Under a robot's wrist, a rotary air and signal coupling has an outer ring that must not turn with the tool. The ring carries an upright 10 mm pin, 178 mm from the turning axis; the wrist offers a flat face underneath with two M6 threads, 140 mm from the same axis and 22 mm to each side of the line to the pin. That face ends 14 mm from the threads' line toward the pin, whose tip stands 6 mm higher than the face, in free air. Drag from seals and hoses is taken as 20 N m at most, which is 112 N sideways at the pin, and the ring must stay free to find its own centre and height. 400 a year are needed, for a dusty hall with splashed water.

The force lies in the plane of the wrist's face, so a flat plate screwed there takes it edgewise and needs no bend. Laser-cut DC01 sheet, 3.04 mm thick, is enough: the pin presses its hole with 112 / (10 × 3.04) = 4 MPa. Paint keeps off rust.

The outline is a rounded triangle, with 12 mm radii round the two screw holes and 22 mm round the pin. The screws stand 44 mm apart and the pin 38 mm from their line, so the sideways pull loads each screw with 112 × 38 / 44 = 97 N as a couple and, at right angles to that, with its half of the pull, 56 N: only 112 N together.

The pin's hole is 10.6 mm. That play lets the ring centre itself on its own bearing, and the pin can slide up and down through the plate.

The model, in CadQuery:

```python
"""Swivel stay. The origin lies on the wrist's face, midway between the screws; x runs toward the turning axis, which is at x = 140, and z runs down."""

from math import acos, atan2, cos, hypot, pi, sin
import cadquery as cq

CLEAR = {3: 3.2, 4: 4.5, 5: 5.5, 6: 6.6, 8: 9, 10: 11, 12: 13.5, 16: 17.5, 20: 24, 24: 28}


def outline(circles):
    """The closed wire of a belt that runs anticlockwise round circles (x, y, r)."""
    normals = [atan2(b[1] - a[1], b[0] - a[0]) - acos((a[2] - b[2]) / hypot(b[0] - a[0], b[1] - a[1])) for a, b in zip(circles, [*circles[1:], circles[0]])]
    arcs = []
    for k, (x, y, r) in enumerate(circles):
        turn = (normals[k] - normals[k - 1]) % (2 * pi)
        arcs.append([(x + r * cos(normals[k - 1] + turn * t), y + r * sin(normals[k - 1] + turn * t)) for t in (0, 0.5, 1)])
    sketch = cq.Workplane("XY").moveTo(*arcs[0][0]).threePointArc(*arcs[0][1:])
    for start, middle, end in arcs[1:]:
        sketch = sketch.lineTo(*start).threePointArc(middle, end)
    return sketch.close()


STAY_SCREWS = [(0, -22), (0, 22)]
SHEET = 3.04
STAY_PIN = -178
holes = [(STAY_SCREWS, CLEAR[6]), ([(STAY_PIN + 140, 0)], 10.6)]

part = outline([(STAY_PIN + 140, 0, 22), (0, -22, 12), (0, 22, 12)]).extrude(SHEET)
for points, d in holes:
    part = part.faces(">Z").workplane(origin=(0, 0, 0)).pushPoints(points).hole(d)

result = part
```
